A quadcopter's flight controller lives in a two-part case, and this is the lower part. It carries the circuit board and fixes the case's place and direction on the frame. 10,000 a year.

Datum: the case's centre, x right, y forward. The frame plate below is 1.6 mm thick and has 3.0 mm holes at x = 4, y = ±19. Nothing may stand out under it. Foam tape, 20 x 28 x 1 mm, joins tray and plate.

The board is 27 x 41 x 1.6 mm, with parts hanging up to 2.5 mm below it. Connectors stand on it with their front faces at y = ±16.5, and plugs are pushed on and pulled off there by hand. The upper case is 31.5 x 45.5 mm outside, with 3 mm corners and 1.5 mm walls. It meets the tray level with the board's top. Two 2.2 x 9.5 mm screws, heads 4.2 x 1.8 mm, come up at x = 0.9, y = ±12 and should enter the upper case by 5 mm or more. The heads must not touch the tape.

The tray has to point the controller as well as hold it. Two 2.8 mm pegs go through the tape's level and 1.4 mm into the plate's holes, which keeps them inside its thickness. They sit 4 mm off centre, so the case fits only one way round.

I mould it in ABS with 1.5 mm walls and 1 degree of draft. It is 6.3 mm tall. The board lies 4.7 mm up, flush with the rim, which leaves 3.2 mm over the floor for the parts underneath.

Round posts carry the board at the screws, and a cross rib under the front of each row of connectors supports the board when a plug is pulled off. The screw heads sit in 2.6 mm deep recesses, 0.8 mm clear of the tape's face. From there a 9.5 mm screw passes 2.1 mm of post and 1.6 mm of board, and enters the upper case by 5.8 mm. The tape covers the heads, so the case has to come off the frame before it can be opened.

CAD program (build123d, mm):

```python
"""Controller tray."""

from build123d import *

DRAFT = 1
BASED = (Align.CENTER, Align.CENTER, Align.MIN)
PLATE_T = 1.6
PEG_D = 2.8
PEG_H = 1.4
CASE_PEGS = [(4, 19), (4, -19)]
TAPE_T = 1
CASE, CASE_R, CASE_WALL, TRAY_H = (31.5, 45.5, 21.5), 3, 1.5, 6.3
CASE_INSIDE_R = CASE_WALL / 2
FC_BOARD, FC_BOARD_Z = (27, 41), TRAY_H - PLATE_T
CASE_SCREWS = [(0.9, 12), (0.9, -12)]
CASE_SCREW_SEAT = 2.6
HEADER_Y = 16.5


def slab(length, width, corner, z=0, at=(0, 0)):
    with BuildSketch(Plane.XY.offset(z)) as outline:
        with Locations(at):
            RectangleRounded(length, width, corner)
    return outline.sketch


def peg(length):
    with BuildPart() as pin:
        Cylinder(PEG_D / 2, length, align=BASED)
        chamfer(pin.edges().sort_by(Axis.Z)[-1], 0.3)
    return pin.part


width, length, _ = CASE
with BuildPart() as tray:
    extrude(slab(width, length, CASE_R, TRAY_H), amount=TRAY_H, dir=(0, 0, -1), taper=DRAFT)
    fillet(tray.edges().group_by(Axis.Z)[0], 0.8)
    extrude(slab(width - 2 * CASE_WALL, length - 2 * CASE_WALL, CASE_R - CASE_WALL, TRAY_H), amount=TRAY_H - CASE_WALL, dir=(0, 0, -1), taper=DRAFT, mode=Mode.SUBTRACT)
    fillet(tray.edges(Select.LAST).group_by(Axis.Z)[0], CASE_INSIDE_R)
    with Locations(*[(x, y, CASE_WALL) for x, y in CASE_SCREWS]):
        Cone(3.4, 3.3, FC_BOARD_Z - CASE_WALL, align=BASED)
    with BuildSketch(Plane.XY.offset(CASE_WALL)):
        with GridLocations(0, 2 * HEADER_Y, 1, 2):
            Rectangle(FC_BOARD[0] - 4, 1.1)  # ribs under the headers
    extrude(amount=FC_BOARD_Z - CASE_WALL, taper=DRAFT)
    with Locations(*[Pos(at) * Rot(180, 0, 0) for at in CASE_PEGS]):
        add(peg(TAPE_T + PEG_H))
    with Locations(*CASE_SCREWS):
        Cone(2.35, 2.3, CASE_SCREW_SEAT, align=BASED, mode=Mode.SUBTRACT)
        Cylinder(1.2, TRAY_H, align=BASED, mode=Mode.SUBTRACT)

result = tray.part
```
